- Covers the electronics on top of a cargo drone and keeps rain off them. Satellite and radio signals must pass through.
- Datum: the deck's upper face, at its centre.
- The deck is 434 mm square, its corners cut 264 mm from the centre, and 3 mm thick. A sponge seal 4 mm thick runs round its edge and should be squeezed by about 30%.
- Two receivers, 60 mm across, stand at 155 mm left and right. They are 75 mm high in the middle and 69 mm at the rim.
- Four brackets offer M3 threads 15 mm up on the left and right sides, 70 mm fore and aft of the centre.
- Sun, rain and propeller wash.
- 60 a year, one per aircraft.

Sixty large thin covers a year do not pay for an injection mould, so the canopy is vacuum-formed over a plug, trimmed and drilled. ASA stands sunlight and lets radio signals through.

Forming asks for draft and round edges: the sides lean 3° and the outer edges have a 12 mm radius. The wall is drawn at 2 mm; forming will thin it at the corners.

The skirt hangs 4 mm below the deck's face. Its inside stands 2.8 mm from the deck's edge, which presses the 4 mm seal by 30%. Four 3.4 mm holes meet the brackets. The sides' lean puts the outer skin 0.016 mm outside the holes' reckoned mouths, which would leave a film over each, so they are cut from 1 mm further out.

The roof is 120 mm high and crowned to an 800 mm radius, so water runs off. Sloping facets cut the bulk at the sides and pass the receivers' rims with about 2 mm to spare, so the trim and the receivers' places must be held. Two closed hollows, 9 mm deep, shape the front. Sharp rims would thin the hot sheet, so they are rounded to 3 mm on the plug, which the wall makes 5 mm outside.

CAD program (CadQuery, mm):

```python
"""Canopy."""

from math import radians, sqrt, tan
import cadquery as cq

CLEAR = {3: 3.4, 4: 4.5, 5: 5.5, 6: 6.6}
HUB_HALF = 217
HUB_CORNER_R = 264
POST_ALONG = 70
SEAL_T = 4
SEAL_SQUEEZE = 1.2
CANOPY_SKIRT = 4
CANOPY_WALL, CANOPY_BLEND, CANOPY_DRAFT, CANOPY_H, CROWN_R = 2, 12, 3, 120, 800
FACETS = [((215, 0, 40), (76, 0, 65)), ((0, 215, 46), (0, 66, 75)), ((0, 170, 86), (0, 40, 92)), ((160, 214, 46), (11, 46, 88)),
          ((188, 188, 46), (56, 56, 61)), ((165, 0, 93), (42, 0, 91))]
SCOOP_AT, SCOOP_WAY, SCOOP_DEPTH, SCOOP_R, SCOOP_SWEEP = (104, -152, 85), (100, -5, -15), 9, 70, 170
SCOOP_RIM = 5  # outside; the plug, which shapes the inside, has 3
BRACKET_SCREW_Z = 15
CANOPY_OUT = SEAL_T - SEAL_SQUEEZE + CANOPY_WALL  # from the deck's edge to the canopy's skin
CANOPY_HALF = HUB_HALF + CANOPY_OUT
BOTH = (-1, 1)
BIG = 2000  # beyond the canopy on every side

CANOPY_LEAN = tan(radians(CANOPY_DRAFT))
CANOPY_BORES = [(cq.Vector(s * (CANOPY_HALF - BRACKET_SCREW_Z * CANOPY_LEAN), t * POST_ALONG, BRACKET_SCREW_Z), cq.Vector(-s, 0, -CANOPY_LEAN).normalized())
                for s in BOTH for t in BOTH]


def canopy_body(inset, skirt):
    """The canopy as a solid, inset from its outer skin, down to skirt under the deck's face."""
    start = skirt + 2 * CANOPY_BLEND
    grow = CANOPY_OUT + start * CANOPY_LEAN - CANOPY_BLEND
    half = HUB_HALF + grow
    flat = sqrt(2) * (HUB_CORNER_R + grow) - half  # half a side, between the cut corners
    core = (
        cq.Workplane("XY", origin=(0, 0, -start))
        .polyline([(half, -flat), (half, flat), (flat, half), (-flat, half),
                   (-half, flat), (-half, -flat), (-flat, -half), (flat, -half)])
        .close()
        .extrude(CANOPY_H + start, taper=CANOPY_DRAFT)
    )
    crown = (
        cq.Workplane("XY")
        .sphere(CROWN_R - CANOPY_BLEND)
        .rotate((0, 0, 0), (0, 1, 0), 90)
        .translate((0, 0, CANOPY_H - CROWN_R))
    )
    core = core.intersect(crown)
    for at, out in FACETS:
        for s, t in [(s, t) for s in (BOTH if at[0] else [1]) for t in (BOTH if at[1] else [1])]:
            facet = cq.Plane((s * at[0], t * at[1], at[2]), normal=(s * out[0], t * out[1], out[2]))
            core = core.cut(
                cq.Workplane(facet)
                .workplane(offset=-CANOPY_BLEND)
                .box(BIG, BIG, BIG, centered=(True, True, False))
            )

    # the outer skin of the shell, filled
    skins = core.solids().shell(CANOPY_BLEND - inset, kind="arc").shells().vals()
    rounded = cq.Solid.makeSolid(max(skins, key=lambda skin: skin.Area()))
    body = cq.Workplane(obj=rounded).intersect(
        cq.Workplane("XY", origin=(0, 0, -skirt)).box(BIG, BIG, BIG, centered=(True, True, False))
    )

    brow = FACETS[3][1]
    reach = sqrt((SCOOP_SWEEP + inset) ** 2 - (SCOOP_SWEEP - SCOOP_R) ** 2)
    for s in BOTH:
        out, way = cq.Vector(s * brow[0], -brow[1], brow[2]).normalized(), cq.Vector(s * SCOOP_WAY[0], *SCOOP_WAY[1:])
        centre = cq.Vector(s * SCOOP_AT[0], *SCOOP_AT[1:]) + out * (SCOOP_R - SCOOP_DEPTH)
        scoop = (
            cq.Workplane(cq.Plane(centre, way - out * way.dot(out), out))
            .moveTo(-reach, 0)
            .threePointArc((0, SCOOP_R + inset), (reach, 0))
            .close()
            .revolve(360, (0, 0, 0), (1, 0, 0))
        )
        body = body.cut(scoop)
    return body.faces("%REVOLUTION").edges().fillet(SCOOP_RIM - inset)  # the hollows' rims


outer, inner = canopy_body(0, CANOPY_SKIRT), canopy_body(CANOPY_WALL, CANOPY_SKIRT + 1)
canopy = outer.cut(inner)
# from 1 mm outside their mouths, as the lean puts the skin a little further out
for at, into in CANOPY_BORES:
    canopy = canopy.cut(
        cq.Workplane(cq.Plane(at - into, normal=into)).circle(CLEAR[3] / 2).extrude(CANOPY_WALL + 2)
    )

result = canopy
```
